Cables from a mower's electrical box to its front wheels must be held clear of hot and moving parts at two places: hanging under a flat deck beam, and standing on a flat sheet hood. One piece is to serve both. The cables pass square through it, 33 mm from the surface it is fixed to, side by side at 28 mm: two of 10 mm diameter at both places, and a thinner one in the middle under the deck only. Each sits in a rubber grommet made for a 14 mm hole in 3 mm sheet. A snagged cable may pull with 100 N, in wet and dirt; 600 pieces a year.

One flat shape can do both jobs if it has all three holes, so the middle one simply stays empty on the hood. The grommets settle the thickness at 3 mm and the holes at 14 mm.

I laser-cut it from S235 and weld it on by its straight edge, which is 86 mm long. A 100 N pull on a 33 mm lever gives 3,300 / (86 × 9 / 6) = 26 MPa there, so it needs no bent foot or rib.

The plate is 48 mm high. That leaves 8 mm of steel beside and above the outer holes, and 14 mm between neighbouring holes, so the grommets' flanges do not touch. The two free corners have a 12 mm radius, so they do not cut a cable or a hand. It is coated with the frame, and the grommets go in afterwards.

CAD program (build123d, mm):

```python
"""Cable bracket."""

from math import acos, sin, tan
from build123d import *

CABLE_PITCH = 28
CABLE_RISE = 33
CABLE_BRACKET_T = 3
GROMMET_D = 14


def outline(points):
    """A face from corners (x, y) or (x, y, radius)."""
    edges, ends = [], []
    for k, corner in enumerate(points):
        p, before, after = (Vector(*q[:2]) for q in (corner, points[k - 1], points[(k + 1) % len(points)]))
        a = b = p
        if len(corner) > 2 and corner[2]:
            u, v = (before - p).normalized(), (after - p).normalized()
            half = acos(u.dot(v)) / 2
            a, b = p + u * corner[2] / tan(half), p + v * corner[2] / tan(half)
            edges.append(Edge.make_three_point_arc(a, p + (u + v).normalized() * corner[2] * (1 / sin(half) - 1), b))
        ends.append((a, b))
    edges += [Edge.make_line(b, a) for (_, b), (a, _) in zip(ends, ends[1:] + ends[:1]) if (a - b).length > 1e-6]
    face = Face(Wire(edges))
    return face if face.normal_at().Z > 0 else -face


def discs(places, d):
    return [Pos(*p) * Face(Wire.make_circle(d / 2)) for p in places]


def make_plate(corners, t, *holes):
    """A flat laser-cut piece: its outline, less the faces given."""
    with BuildPart() as part:
        extrude(outline(corners), t)
        for faces in holes:
            extrude(faces, t, dir=(0, 0, 1), mode=Mode.SUBTRACT)
    return part.part


half, top = CABLE_PITCH + 15, CABLE_RISE + 15

result = make_plate([(-half, 0), (half, 0), (half, top, 12), (-half, top, 12)], CABLE_BRACKET_T, discs([(k * CABLE_PITCH, CABLE_RISE) for k in (-1, 0, 1)], GROMMET_D))
```
